A rotary vacuum union rides on the nose of a turning spindle, and something must stop its body from turning along while leaving it free to find its own position. The fixed steel hub behind it is 96 mm across; counting forward from the hub's front face, the union's body is 70 mm across and starts at 16 mm, a locknut of the same diameter turns in between, and an M6 bolt stands radially out of the body at 29 mm, its head's underside 54 mm from the axis. Seal drag and tugs on the hoses come to 200 N at the bolt at most; outdoors, 80 a year.

The stay only has to hold the bolt sideways. It must not clamp it, or it would force the union out of line and load its seals.

A flat strip does this: 58 x 22 mm, laser-cut from 4.76 mm S355. Its rear 18 mm lie on the hub's outside, to be welded there, and the rest reaches 40 mm forward. At 48 mm from the axis it passes 13 mm clear of both locknut and union.

The bolt stands in a slot 7 mm wide and 11 mm long. That gives 1 mm of play around the turn and 5 mm along the axis. The strip's outer face is at 52.8 mm, so the bolt's head stays 1.2 mm off it.

The force acts across the strip's width: 200 N x 29 mm / 384 mm3 = 15 MPa.

The model, in CadQuery:

```python
"""Union stay.

x runs backward along the spindle, with the hub's front face at x = -22; z = 0 is the side that lies on the hub.
"""

import cadquery as cq

T5 = 4.76
STAY_W = 22
STAY_FROM = -4
STAY_TO = -62
STAY_SLOT = 7
STAY_BOLT_Y = -51

result = (
    cq.Workplane("XY")
    .center((STAY_FROM + STAY_TO) / 2, 0)
    .rect(STAY_FROM - STAY_TO, STAY_W)
    .extrude(T5)
    .edges("|Z")
    .fillet(4)
    .cut(
        cq.Workplane("XY")
        .center(STAY_BOLT_Y, 0)
        .slot2D(STAY_SLOT + 4, STAY_SLOT)
        .extrude(T5)
    )
)
```
